In the middle of a ducted underwater thruster, this piece holds the flooded motor and its bearings. z runs along the shaft toward the nose, from a point 19 mm behind the duct's front edge.

- Stator: bore 9 mm, z = -9 to 3, coils to 4.5. The air gap to the rotor is only 0.4 mm.
- Rotor, 31 mm across, ends at z = 3; the propeller's hub, 34 mm, at z = 5.
- Shaft 4 mm, in two flanged bushes 5.5 mm outside, flanges seated at z = -10 and 19.5.
- Duct: bore 70 mm, with four slots 8.5 mm wide, 90° apart, from z = 9 forward and out to radius 39.75. Radial screws at z = 13.
- Nose cone, 34 mm, seats at z = 18; two screws on radius 11.5.
- Motor lead, 5.5 mm, leaves over the duct's edge at z = 31.5. A snag must not pull on the windings.
- 20 N thrust, 0.3 N m. 300 m, salt water. 160 a year.

Arms, hub and a slanting cable way in one piece suit powder printing in PA12; 160 a year would not repay a mould with that many slides. Printing alone cannot keep a 0.4 mm air gap even, so the bearing tube is machined afterwards, outside to 8.95 mm and inside to 5.5, in one set-up.

The hub starts at z = 6, a millimetre from the propeller. Four arms, 4 mm thick across the flow and 11 tapering to 7 mm deep along it, end in 8 mm square feet that drop into the duct's slots. Each carries 5 N, under 3 MPa in bending, so they can stay thin for the water's sake.

The lead runs in a 5.9 mm channel leaning 16° outward, where it is potted. A saddle on one arm, with a curved slot for a cable tie, holds it at the duct's edge and takes any snag.

The part in CadQuery (millimetres):

```python
"""Thruster base."""

import math
import cadquery as cq

SIDES = (1, -1)
PILOT = {2.2: 1.7, 2.9: 2.3, 4.2: 3.3}  # pilot holes of thread-forming screws


def polar(radius, angle):
    return radius * math.cos(math.radians(angle)), radius * math.sin(math.radians(angle))


LEAD_D = 5.5
SMALL_TIE = (2.5, 1, (3.6, 4.7, 5))
DUCT_BORE_R = 35
ARM_R, ARM_Z, ARM_FOOT, ARM_T, ARM_SEAT = 39.5, 13, 8, 4, 42
HUB_D = 34
HUB_REAR = 6
HUB_FRONT = 18
STEM_D, STEM_END, HUB_BOSS_D, HUB_BOSS_Z = 9, -10, 12.8, 19.5  # the bearing tube
STEM_SEAT = STEM_D - 0.05  # machined true with the bush seats
PRINT_PLAY = 0.25  # a side, between printed faces
BUSH_D = 5.5
LEAD_START, LEAD_LEAN, LEAD_Z = (8.5, 4.5), 16, 31.5
SADDLE_X, SADDLE_L, SADDLE_BRIDGE = 36, 7, 4  # the lead is tied to a saddle on one arm, which takes a snag off the windings
NOSE_SCREW_R = 11.5
STACK = (-9, 3)

NOSE_SCREWS = [(0, s * NOSE_SCREW_R) for s in SIDES]
LEAD_WAY = cq.Plane(
    origin=(LEAD_START[0], 0, LEAD_START[1]),
    xDir=(0, 1, 0),
    normal=(polar(1, LEAD_LEAN)[1], 0, polar(1, LEAD_LEAN)[0]),
)

base = (
    cq.Workplane("XZ")
    .polyline([
        (0, STEM_END),
        (STEM_SEAT / 2, STEM_END),
        (STEM_SEAT / 2, STACK[1]),
        (STEM_D / 2 + 1, STACK[1]),
        (STEM_D / 2 + 1, HUB_REAR),
        (HUB_D / 2, HUB_REAR),
        (HUB_D / 2, HUB_FRONT),
        (HUB_BOSS_D / 2, HUB_FRONT),
        (HUB_BOSS_D / 2, HUB_BOSS_Z),
        (0, HUB_BOSS_Z),
    ])
    .close()
    .revolve(360, (0, 0), (0, 1))
    .faces("<Z or >Z")
    .edges()
    .chamfer(0.3)
)

hub_z = (HUB_REAR + HUB_FRONT) / 2
arm = (
    cq.Workplane(cq.Plane(origin=(HUB_D / 2 - 1, 0, hub_z), xDir=(0, 0, 1), normal=(1, 0, 0)))
    .slot2D(11, ARM_T)
    .workplane(offset=DUCT_BORE_R - HUB_D / 2)
    .center(ARM_Z - hub_z, 0)
    .slot2D(7, ARM_T)
    .loft()
    .union(
        cq.Workplane("XY", origin=(DUCT_BORE_R - 1.5, 0, ARM_Z))
        .box(ARM_R - DUCT_BORE_R + 1.5, ARM_FOOT, ARM_FOOT, centered=(False, True, True))
    )
)
for k in range(4):
    base = base.union(arm.rotate((0, 0, 0), (0, 0, 1), 90 * k))

saddle = (
    cq.Workplane("XY", origin=(SADDLE_X, 0, ARM_Z + ARM_FOOT / 2))
    .box(SADDLE_L, LEAD_D, LEAD_Z - LEAD_D / 2 - ARM_Z - ARM_FOOT / 2, centered=(True, True, False))
)
# the channel for the tie
channel = (
    cq.Workplane("YZ", origin=(SADDLE_X, 0, LEAD_Z - SADDLE_BRIDGE))
    .circle(LEAD_D / 2 + SMALL_TIE[1] + 2 * PRINT_PLAY)
    .circle(LEAD_D / 2 - 0.05)
    .extrude(SMALL_TIE[0] / 2 + PRINT_PLAY, both=True)
)
base = base.union(saddle).cut(channel)

bore = (
    cq.Workplane("XY", origin=(0, 0, STEM_END - 1))
    .circle(BUSH_D / 2)
    .extrude(HUB_BOSS_Z - STEM_END + 2)
)
base = base.cut(bore)

arm_screw = cq.Workplane("YZ", origin=(ARM_SEAT, 0, ARM_Z)).circle(PILOT[2.2] / 2).extrude(-10.5)
for k in range(4):
    base = base.cut(arm_screw.rotate((0, 0, 0), (0, 0, 1), 90 * k))

nose_screws = (
    cq.Workplane("XY", origin=(0, 0, HUB_FRONT))
    .pushPoints(NOSE_SCREWS)
    .circle(PILOT[2.2] / 2)
    .extrude(-8)
)
lead_hole = cq.Workplane(LEAD_WAY).circle(LEAD_D / 2 + 0.2).extrude(HUB_FRONT)
base = base.cut(nose_screws).cut(lead_hole)

result = base
```
